The lower rotor's pitch is set by two short links from a turning ring below it. You design the upper half of a link. Take its hinge axis as zero.

The hinge is a 3 mm journal on the rotor's yoke, with a bought polymer liner of 3 x 4.5 x 4 mm, 4.54 outside. The ring's ball is 17.5 mm straight below. Its bought end piece reaches up to 8.5 mm below the hinge and is joined by an M2 stud.

The yoke's upright face stands 3.7 mm from the axis toward the rotor's centre, from 4 mm above to 4 below; the link swings 10.6° each way against it. On the other side a wall stands 3.5 mm away.

The link carries up to 30 N along its length and turns the ring with it, at up to 5,200 rpm. Two per drone, 200 a year.

The loads are small; the room decides the shape. The eye is 6.4 mm across, which leaves 0.3 mm to the outer wall and 0.95 mm of metal round the liner. At 30 N that ring sees 30 / (2 · 0.95 · 4) = 4 MPa.

Parallel sides would strike the yoke: leaning 10.6°, they would reach 4.0 mm at its lower edge, where the face is at 3.7. So the sides taper by 8.5° each, which leaves about 0.35 mm. The foot, 8 mm below the axis, is still 4.1 mm wide and 4 thick, enough round an M2 thread.

I mill it from 7075 plate, since the thread has only 1 mm of wall. The outline and the reamed eye come from one side. The stud's hole is drilled up into the eye and tapped 5.2 mm deep. The liner is pressed in, soft enough not to strain the thin eye.

CAD program (build123d, mm):

```python
"""Pitch arm. Hinged to the yoke only, so that it also drives the swashplate's ring round"""

import math
from build123d import *

PITCH_ARM_L, PITCH_ARM_T, PITCH_EYE, PITCH_TAPER, PITCH_LINER = 8, 4, 6.4, 8.5, (3, 4.5)
COARSE = {2: 0.4, 2.5: 0.45, 3: 0.5, 4: 0.7, 6: 1}  # ISO metric pitches
DOWN = (Align.CENTER, Align.CENTER, Align.MAX)


def polar(r, turn, z=0):
    return (r * math.cos(math.radians(turn)), r * math.sin(math.radians(turn)), z)


def facing(at, outward):
    """The place of a screw or hole whose head looks outward."""
    return Plane(at, z_dir=outward).location


def tap_drill(d):
    return round(d - COARSE[d], 2)


def pilot_depth(d, depth):
    return round(depth + 3 * COARSE[d], 1)


def tapped(d, depth, blind=True):
    """A tapped hole down from each of the present locations."""
    Cylinder(d / 2, depth, align=DOWN, mode=Mode.SUBTRACT)
    if blind:
        Cylinder(tap_drill(d) / 2, pilot_depth(d, depth), align=DOWN, mode=Mode.SUBTRACT)


PITCH_THREAD = 5.2

y, z, _ = polar(PITCH_EYE / 2, -PITCH_TAPER)
foot = y - (PITCH_ARM_L + z) * math.tan(math.radians(PITCH_TAPER))
with BuildPart() as arm:
    with BuildSketch(Plane.YZ):
        Circle(PITCH_EYE / 2)
        Polygon((-y, z), (-foot, -PITCH_ARM_L), (foot, -PITCH_ARM_L), (y, z), align=None)
        Circle(PITCH_LINER[1] / 2, mode=Mode.SUBTRACT)
    extrude(amount=PITCH_ARM_T / 2, both=True)
    with Locations(facing((0, 0, -PITCH_ARM_L), (0, 0, -1))):
        tapped(2, PITCH_THREAD, blind=False)
        Hole(tap_drill(2) / 2, PITCH_ARM_L)

result = arm.part
```
